This rod links the steering rack to a front wheel. Its two ball centres are 495.7 mm apart when the wheels point straight ahead.

Both ball ends are bought, with M16 × 2 male shanks that reach 75 mm from the ball's centre. A locknut sits on each shank, and its outer face must bear on your part 45 mm from the ball's centre. Toe is set by turning the ends.

The steering motor's peak puts 9.6 kN on the rack. If one wheel is jammed against a rock, all of that goes through one rod, in push or pull. Stones and brush will hit it. Quantity: 200 a year.

The locknut faces leave 495.7 − 2 × 45 = 405.7 mm, so this is a straight length of tube, sawn square and tapped at both ends. I choose S355 tube, 24 mm outside with a 5 mm wall. Its 14 mm bore is already the tapping size for M16, so no drilling is needed.

Each thread is 36 mm deep. The shank enters 30 mm, which leaves 6 mm at each end for shortening the rod.

The weakest section is at the threads, where 4 mm of wall remains: 251 mm², or 38 MPa at 9.6 kN. In push, Euler's formula gives π² × 210,000 × 14,400 / 496² = 121 kN, but the plain tube yields before that, at 298 mm² × 355 MPa = 106 kN. Johnson's formula, which allows for yielding, puts buckling at about 106 × (1 − 106 / (4 × 121)) = 83 kN, over eight times the load. The margin is large because the thread sets the diameter, and it is welcome when a stone hits the rod from the side.

The model, in CadQuery:

```python
"""Tie rod."""

import cadquery as cq

WHEELBASE = 2972
HALF_TRACK = 760
TYRE_D = 800
AXLE_Z = TYRE_D / 2
RACK_X = 2845
RACK_Z = 568
TIE_BALL = (115, 45, -100)
SHANK_D = 16
SHANK_OUT = 45
TIE_TUBE = (24, 5)
TIE_INNER_Y = 180
ROD_TAP = 36

# TIE_BALL is measured from the front left hub: to the rear, up and outwards
TIE_INNER = cq.Vector(RACK_X, TIE_INNER_Y, RACK_Z)
TIE_OUTER = cq.Vector(WHEELBASE - TIE_BALL[0], HALF_TRACK + TIE_BALL[2], AXLE_Z + TIE_BALL[1])
d, wall = TIE_TUBE
length = (TIE_OUTER - TIE_INNER).Length - 2 * SHANK_OUT

result = (
    cq.Workplane("XY")
    .circle(d / 2)
    .circle(d / 2 - wall)
    .extrude(length)
    .faces("<Z")
    .workplane()
    .hole(SHANK_D, ROD_TAP)
    .faces(">Z")
    .workplane()
    .hole(SHANK_D, ROD_TAP)
)
```
